- The display of a table-top controller has 21 lit fields. This part brings each field's light up to the surface and makes it look even.
- Above it is a black face, 1 mm thick at the display, with a smoked film on top. All places are from the display's centre.
- Two seven-segment digits, at x = −46.5 and −28: segments 2.2 mm wide, on centre lines 10.4 x 18.8 mm, 8.6 mm long across and 7.6 upright, with pointed ends.
- Three timer windows, 9 x 2 mm, at x = 19, y = −9, 0 and 9.
- Four battery windows, 3.8 x 9 mm, from x = 33.5 at 5.6 mm pitch; the last has a 1.5 x 3 mm tip on its right.
- The pocket behind the face is 110.4 x 24.4 mm and 1.6 mm deep. The LEDs sit about 10 mm below the face. Between them and this part stands a black mask, glued to this part's back, with a walled cell for each field that ends 0.3 mm above the LEDs' circuit board.
- The kit sells 10,000 a year, with one display each.

Twenty-one loose inserts would be slow to place, so one plate carries them all. It is moulded in milky polycarbonate, which scatters the point of each LED over its whole field.

The plate is 110 × 24 mm, 0.2 mm clear of the pocket on each side. From it rise 21 pads in the shape of the windows. They are 0.1 to 0.15 mm smaller all round, so that they all enter together.

The pads are 1 mm high, as thick as the face. Their tops finish flush and support the film, so it does not dip over the windows when wiped.

Light can creep sideways through the common plate from one field to the next. I keep the plate at 1.2 mm to limit that, and it still fits within the 1.6 mm pocket.

The model, in CadQuery:

```python
"""Light guide. The display's centre is at x = 0, y = 30; z = 0 is the back of the face, and the pads rise to +z."""

import cadquery as cq

FACE_T = 1.4
GLOSS_DEPTH = 0.4
DIGITS_X, DISPLAY_Y, DIGIT_W, DIGIT_H, SEGMENT_W = (-46.5, -28), 30, 10.4, 18.8, 2.2
BARS_X, BAR_PITCH, BAR_SIZE, BAR_TIP = 33.5, 5.6, (3.8, 9), (2, 3)
TIMER_X, TIMER_PITCH, TIMER_SIZE = 19, 9, (9, 2)
MASK_X = 0
MASK_L = 110
MASK_W = 24
GUIDE_PLATE_T = 1.2


def digit_segments(x):
    """Places and angles of the segments a to g."""
    w, h = DIGIT_W / 2, DIGIT_H / 2
    spots = [(0, h, 0), (w, h / 2, 90), (w, -h / 2, 90), (0, -h, 0), (-w, -h / 2, 90), (-w, h / 2, 90), (0, 0, 0)]
    return [(x + a, DISPLAY_Y + b, turn) for a, b, turn in spots]


BARS = [(BARS_X + k * BAR_PITCH, DISPLAY_Y) for k in range(4)]
TIMERS = [(TIMER_X, DISPLAY_Y + k * TIMER_PITCH) for k in (-1, 0, 1)]


def windows(height, less=0):
    """The lit fields of the display."""
    fields = cq.Workplane("XY")
    for x, y, turn in [segment for digit in DIGITS_X for segment in digit_segments(digit)]:
        tip, w = (DIGIT_H / 2 if turn else DIGIT_W) / 2 - 0.9 - less, SEGMENT_W / 2 - less
        fields.add(
            cq.Workplane("XY", origin=(x, y, 0))
            .transformed(rotate=(0, 0, turn))
            .polyline([(tip, 0), (tip - w, w), (w - tip, w), (-tip, 0), (w - tip, -w), (tip - w, -w)])
            .close()
            .extrude(height)
        )
    bar_tip = (BARS[-1][0] + BAR_SIZE[0] / 2 + 0.5, DISPLAY_Y)
    for places, size in ((BARS, BAR_SIZE), (TIMERS, TIMER_SIZE), ([bar_tip], BAR_TIP)):
        fields.add(
            cq.Workplane("XY")
            .pushPoints(places)
            .rect(size[0] - 2 * less, size[1] - 2 * less)
            .extrude(height)
        )
    return fields.combine()


guide = (
    cq.Workplane("XY", origin=(MASK_X, DISPLAY_Y, 0))
    .rect(MASK_L, MASK_W)
    .extrude(-GUIDE_PLATE_T)
    .edges("|Z")
    .fillet(1)
    .union(windows(FACE_T - GLOSS_DEPTH, 0.15))
)

result = guide
```
